The right half of a robotic mower's top needs a bright outer cover that comes off without tools, for access to the screws and leads below. Datum: ground under the rear axle; X forward, Y left, Z up, mm.

The body under it has three towers with rubber grommets, bore 7, at (110, -117), (305, -160) and (398, -160). The grommets' top faces lie at Z 256, 226 and 207.

Its neighbours are the rear cover, the stop panel and the nose panel toward the middle, a warning lens that it borders between X 64 and 271, and the grey body outside. It must lie flush with them, with seams of about 0.8, and 1.2 at the rear cover. Ahead of X 231 it wraps down the flank to the body's sill, which falls from Z 228 at X 241 to 190 at X 440.

No load but hands, branches and hail. Years of sun. 4,000 a year.

This is the face of the mower, so the surface and the seams decide. I mould it in orange ASA, which holds its colour in the sun, from a polished cavity. The gate lies at the edge beside the rear cover. The wall is an even 3 mm, to avoid sink marks on the gloss.

The outline is trimmed back from each neighbour's line, so that the seams come out at about 0.8 mm, and at 1.2 mm beside the rear cover. One short edge needs a deeper trim: at the cover's rear end on the flank, the recess's line lies at X 231, but the body's drafted wall leans in to X 231.9 to 232.2. A trim of 1.3 mm would put the cover's edge at 232.3, which leaves a seam of only 0.15 to 0.4 mm. So I trim it by 1.9 mm, to X 232.9, and the seam is 0.75 to 1.0 mm.

Three pegs hang from the inside, one for each grommet. They are 7.3 mm across for a bore of 7, so the rubber grips them, takes up small errors of position and stops rattle. Their tips are tapered to find the holes. A wider shoulder above each peg could rest on the grommet and set the cover's height, but the skin above it would sink: even cored to 3.8 mm, the shoulder's wall would be 3 mm at its root, as thick as the skin, where gloss allows about 1.8. So each peg runs up to the skin as a tube 7.3 mm across, cored to 4.1 mm and tapered 0.25° inside and out, which gives a wall of 1.8 mm. Four ribs on it, 1.5 mm thick and 12 mm across, rest on the grommet in the shoulder's place. All of them point straight down, so the cover presses on and pulls off by hand, and the mould needs no slides.

CAD program (CadQuery, mm):

```python
"""Right top cover."""

import math
import cadquery as cq

WALL = 3
SEAM = 0.8  # gap between panels
PIN_DRAFT = 0.25  # more would thicken the pegs' walls at the skin, and the gloss would sink
SMOOTH = 500  # a line of a net that is no crease
FAR = 700  # beyond the mower, for cutters
BODY_NET = [
    [(498, 100, 50), (495, 100, 110), (491, 100, 140), (489, 100, 160), (479, 100, 188), (455, 96, 205), (430, 92, 219), (400, 86, 232), (370, 77, 243), (325, 55, 255)],
    [(468, 194, 50), (465, 192, 110), (462, 190, 140), (459, 188, 160), (451, 182, 188), (434, 172, 203), (413, 160, 219), (385, 145, 231), (355, 120, 244), (305, 56, 258)],
    [(414, 256, 50), (412, 253, 110), (410, 250, 140), (408, 247, 163), (402, 240, 193), (392, 218, 209), (379, 197, 224), (352, 170, 236), (325, 138, 248), (280, 57, 262)],
    [(335, 272, 50), (335, 269, 110), (335, 266, 145), (335, 263, 169), (335, 254, 198), (330, 210, 227), (326, 198, 236), (305, 172, 244), (280, 140, 255), (250, 58, 266)],
    [(262, 268, 50), (264, 265, 110), (266, 262, 148), (268, 258, 172), (275, 246, 204), (275, 205, 230), (272, 193, 246), (258, 168, 253), (240, 140, 260), (220, 58, 269)],
    [(222, 254, 50), (225, 251, 110), (228, 247, 150), (232, 242, 178), (243, 222, 216), (242, 204, 231), (238, 193, 251), (224, 167, 259), (208, 142, 263), (195, 58, 271)],
    [(186, 222, 50), (189, 219, 110), (201, 219, 155), (201, 215, 187), (215, 206, 218), (219, 202, 234), (218, 197, 254), (200, 170, 265), (185, 142, 265), (170, 58, 273)],
    [(130, 256, 50), (131, 253, 110), (133, 250, 155), (135, 246, 184), (140, 238, 222), (145, 232, 243), (150, 223, 268), (138, 190, 283), (130, 145, 270), (120, 58, 276)],
    [(60, 262, 50), (60, 263, 110), (60, 262, 155), (60, 259, 184), (60, 256, 225), (60, 253, 255), (58, 244, 280), (55, 200, 299), (55, 146, 276), (55, 58, 279)],
    [(-60, 256, 50), (-60, 262, 110), (-60, 263, 155), (-60, 257, 184), (-60, 254, 225), (-60, 251, 255), (-58, 241, 279), (-58, 198, 298), (-55, 146, 276), (-40, 58, 279)],
    [(-135, 242, 50), (-140, 257, 108), (-140, 260, 154), (-138, 229, 184), (-136, 220, 215), (-135, 215, 240), (-132, 208, 262), (-124, 176, 278), (-110, 136, 271), (-76, 50, 278)],
    [(-196, 170, 50), (-241, 166, 104), (-247, 164, 154), (-237, 154, 181), (-234, 149, 208), (-231, 145, 226), (-221, 139, 243), (-196, 122, 255), (-160, 98, 265), (-96, 36, 277)],
    [(-214, 66, 50), (-252, 66, 102), (-255, 66, 152), (-248, 66, 180), (-246, 64, 206), (-243, 62, 222), (-233, 60, 238), (-206, 55, 255), (-168, 46, 268), (-106, 16, 276)],
]
BODY_ROWS = [SMOOTH, SMOOTH, SMOOTH, SMOOTH, SMOOTH, SMOOTH, 7, SMOOTH, SMOOTH, SMOOTH, SMOOTH, SMOOTH, SMOOTH]
BODY_COLUMNS = [0, 12, 8, SMOOTH, 7, SMOOTH, 4, 10, SMOOTH, 4, 0]
BODY_CROWN = 330  # the net is closed above the deck, where the covers lie
WELL_PLAN = [(-121, 86, 10), (-46, 103, 4), (-43, 146, 4), (150, 146, 0), (196, 149, 16), (231, 192, 0), (231, 300, 0), (FAR, 300, 0)]  # the recess for the covers
DECK_Z, SILL_Z = 238, 186
WELL_SIDE = [(-FAR, DECK_Z, 0), (236, DECK_Z, 0), (241, 228, 6), (277, 202, 10), (440, 190, 0), (455, SILL_Z, 0), (FAR, SILL_Z, 0)]
HATCH_PLAN = [(-121, 86, 10), (-46, 103, 4), (-43, 146, 4), (64, 146, 3), (64, 106, 3), (144, 96, 14), (159, 70, 20), (163, 20, 60)]
STOP_PLAN = [(144, 80, 0), (321, 71, 0), (326, 20, 60)]
NOSE_HALF = 113
NOSE_PLAN = [(326, 20, 60), (321, 71, 0), (322, 87, 12), (450, NOSE_HALF, 60), (520, NOSE_HALF, 0)]
LAMP_PLAN = [(58, 160), (58, 135), (208, 119, 18), (271, 184, 3), (231, 192), (200, 192)]


def shares(rows, reach, ring):
    """For each step between two rows, the shares of it that the blends at its two ends take."""
    out = []
    for k in range(len(rows) - (not ring)):
        nxt = (k + 1) % len(rows)
        length = sum((b - a).Length for a, b in zip(rows[k], rows[nxt])) / len(rows[k])
        a, b = (min(r / length, 1) for r in (reach[k], reach[nxt]))
        a, b = (min(a, 0.5), min(b, 0.5)) if min(a, b) > 0.5 else (min(a, 1 - b), b) if a > b else (a, min(b, 1 - a))
        out.append((a / (a + b), b / (a + b)) if a + b > 0.75 else (a, b))
    return out


def blended(rows, parts, ring):
    """Control rows of the quadratic spans that round the corners between rows."""
    out = []
    for k, (a, b) in enumerate(parts):
        between = lambda t: [p + (q - p) * t for p, q in zip(rows[k], rows[(k + 1) % len(rows)])]
        out += [rows[k], between(a)] if a else [rows[k]]
        if a + b < 0.999:
            out += [between((a + 1 - b) / 2), between(1 - b)]
    return [out[-1], *out] if ring else out


def sunk(net, depth, ring):
    """The net moved inward by depth, with mitred corners."""
    out = [list(row) for row in net]
    for i, row in enumerate(net):
        for j, p in enumerate(row):
            normals = [(net[(i + u) % len(net)][j] - p).cross(row[j + v] - p).normalized() * (u * v)
                       for u in (1, -1) for v in (1, -1) if (ring or 0 <= i + u < len(net)) and 0 <= j + v < len(row)]
            way = sum(normals, cq.Vector()).normalized()
            out[i][j] = p - way * (depth * len(normals) / sum(way.dot(n) for n in normals))
    return out


def poles(net, rows, columns, depth, ring=False, level=None):
    """Control points of the surface that lies depth under the net's. level: heights at which its first and last columns are held."""
    net = [[cq.Vector(*p) for p in row] for row in net]
    across = lambda grid: [list(line) for line in zip(*grid)]
    along, over = shares(net, rows, ring), shares(across(net), columns, False)
    net = sunk(net, depth, ring) if depth else net
    if level:
        net = [[cq.Vector(row[0].x, row[0].y, level[0]), *row[1:-1], cq.Vector(row[-1].x, row[-1].y, level[1])] for row in net]
    return across(blended(across(blended(net, along, ring)), over, False))


def hoop(grid, j, t):
    """The closed curve around the body at the share t of the span that starts at column j."""
    points = [row[j] * (1 - t) ** 2 + row[j + 1] * (2 * t * (1 - t)) + row[j + 2] * t ** 2 for row in grid]
    return cq.Wire.assembleEdges([cq.Edge.makeBezier(points[i:i + 3]) for i in range(0, len(points) - 1, 2)])


def patches(grid):
    """The faces of the skin, lofted span by span through hoops."""
    faces = []
    for j in range(0, len(grid[0]) - 1, 2):
        band = cq.Solid.makeLoft([hoop(grid, j, k / 8) for k in range(9)])
        faces += [face.copy() for face in band.Faces() if face.geomType() != "PLANE"]
    return faces


def other(points):
    """The same points on the right side, in the opposite order."""
    return [(p[0], -p[1], *p[2:]) for p in points[::-1]]


def both(points):
    return [*points, *other(points)]


def body_form(depth):
    """All that lies more than depth under the body's skin."""
    half = [[*row, (row[-1][0] * 0.95, row[-1][1] * 0.7, BODY_CROWN)] for row in BODY_NET]
    net = half + [[(x, -y, z) for x, y, z in row] for row in half[::-1]]
    grid = poles(net, BODY_ROWS + BODY_ROWS[::-1], BODY_COLUMNS, depth, ring=True, level=(BODY_NET[0][0][2] - depth, BODY_CROWN + depth))
    caps = [cq.Face.makeFromWires(hoop(grid, j, t)) for j, t in ((0, 0), (len(grid[0]) - 3, 1))]
    return cq.Workplane(obj=cq.Solid.makeSolid(cq.Shell.makeShell(patches(grid) + caps)))


def rounded_corners(points, grow):
    """Each corner of an outline that is moved outward by grow: its place, its radius, the ways in and out, and the angle between them."""
    corners = [cq.Vector(p[0], p[1], 0) for p in points]
    turn = math.copysign(1, sum(a.cross(b).z for a, b in zip(corners, corners[1:] + corners[:1])))
    for k, p in enumerate(corners):
        come, go = (p - corners[k - 1]).normalized(), (corners[(k + 1) % len(corners)] - p).normalized()
        bend = math.atan2(come.cross(go).z, come.dot(go))
        out = cq.Vector(come.y + go.y, -come.x - go.x, 0).normalized() * turn
        place = p + out * (grow / math.cos(bend / 2))
        radius = points[k][2] if len(points[k]) > 2 and abs(bend) > 0.01 else 0
        yield place, radius and max(radius + grow * turn * math.copysign(1, bend), 0.3), come, go, bend


def outline(plane, points, grow=0):
    """A closed outline through (u, v) or (u, v, corner radius), moved outward by grow."""
    marks = []
    for p, radius, come, go, bend in rounded_corners(points, grow):
        back = radius * math.tan(abs(bend) / 2)
        marks.append((p - come * back, p + (go - come).normalized() * (radius / math.cos(bend / 2) - radius), p + go * back) if radius else (p,))
    wire = plane.moveTo(marks[0][-1].x, marks[0][-1].y)
    for mark, nxt in zip(marks, marks[1:] + marks[:1]):
        if (mark[-1] - nxt[0]).Length > 1e-4:
            wire = wire.lineTo(nxt[0].x, nxt[0].y)
        if len(nxt) == 3:
            wire = wire.threePointArc((nxt[1].x, nxt[1].y), (nxt[2].x, nxt[2].y))
    return wire.close()


def box_plan(x0, x1, y0, y1):
    return [(x0, y0), (x1, y0), (x1, y1), (x0, y1)]


def prism(points, z0=-FAR, z1=FAR, grow=0):
    """A plan outline from z0 to z1."""
    return outline(cq.Workplane("XY", origin=(0, 0, z0)), points, grow).extrude(z1 - z0)


def turned(points, x, y):
    """An (r, z) outline revolved about the vertical through x, y."""
    return cq.Workplane("XZ", origin=(x, y, 0)).polyline(points).close().revolve(360, (0, 0, 0), (0, 1, 0))


def below(side):
    """The region under a line of (x, z)."""
    return [*side, (side[-1][0], -50), (side[0][0], -50)]


def rooted(feature, panel, start, into=1.2):
    """A boss or stud that runs up from start, ended inside the panel's wall."""
    x, y, z = start
    line = cq.Edge.makeLine(cq.Vector(x, y, z), cq.Vector(x, y, FAR))
    point = min(line.intersect(panel.val()).Vertices(), key=lambda v: v.Z).Center()
    normal = panel.val().facesIntersectedByLine(start, (0, 0, 1))[0].normalAt(point)
    plane = cq.Plane((point - normal * into).toTuple(), None, normal.toTuple())
    return feature.intersect(cq.Workplane(plane).rect(150, 150).extrude(150))


PEG_D = 7.3
GROMMET_LIP = 2
TOP_PEGS = [(110, 117, 254), (305, 160, 224), (398, 160, 205)]  # x, y, top of the tower


def top_field():
    """The skin over the left half of the recess."""
    return (
        body_form(0)
        .intersect(prism(box_plan(60, FAR, 65, FAR), 180, 300))
        .cut(body_form(WALL))
        .cut(outline(cq.Workplane("XZ"), below(WELL_SIDE), SEAM).extrude(FAR, both=True))
        .intersect(prism(both(WELL_PLAN), grow=-SEAM - 1.1))  # the body's drafted wall leans in by up to 1.2 at the flank
    )


def peg(cover, panel, x, y, z):
    """Adds a peg for the grommet in a tower of that height: a tube up to the skin, with four ribs that rest on the grommet."""
    seat = z + GROMMET_LIP
    slope = math.tan(math.radians(PIN_DRAFT))
    root = PEG_D / 2 + 57 * slope
    tube = turned([(0, seat - 9), (PEG_D / 2 - 0.8, seat - 9), (PEG_D / 2, seat - 7), (root, seat + 50), (0, seat + 50)], x, y)
    cover = cover.union(rooted(tube, panel, (x, y, z)))
    for u, v in ((6, 0.75), (0.75, 6)):
        rib = (
            cq.Workplane("XY", origin=(x, y, seat))
            .rect(2 * u, 2 * v)
            .workplane(offset=50)
            .rect(2 * (u + 50 * slope), 2 * (v + 50 * slope))
            .loft(ruled=True)
        )
        cover = cover.union(rooted(rib, panel, (x, y, z)))
    bore = turned([(0, seat - 10), (4.1 / 2, seat - 10), (4.1 / 2 - 60 * slope, seat + 50), (0, seat + 50)], x, y)
    return cover.cut(rooted(bore, panel, (x, y, z), into=-0.3))


def make_left_top_cover():
    field = top_field()
    cover = field
    for plan, gap in ((both(HATCH_PLAN), SEAM / 2), (both(STOP_PLAN), SEAM / 2), (both(NOSE_PLAN), SEAM / 2 + 0.05), (LAMP_PLAN, SEAM / 2)):
        cover = cover.cut(prism(plan, grow=gap))
    for spot in TOP_PEGS:
        cover = peg(cover, field, *spot)
    return cover


result = make_left_top_cover().mirror("XZ")
```
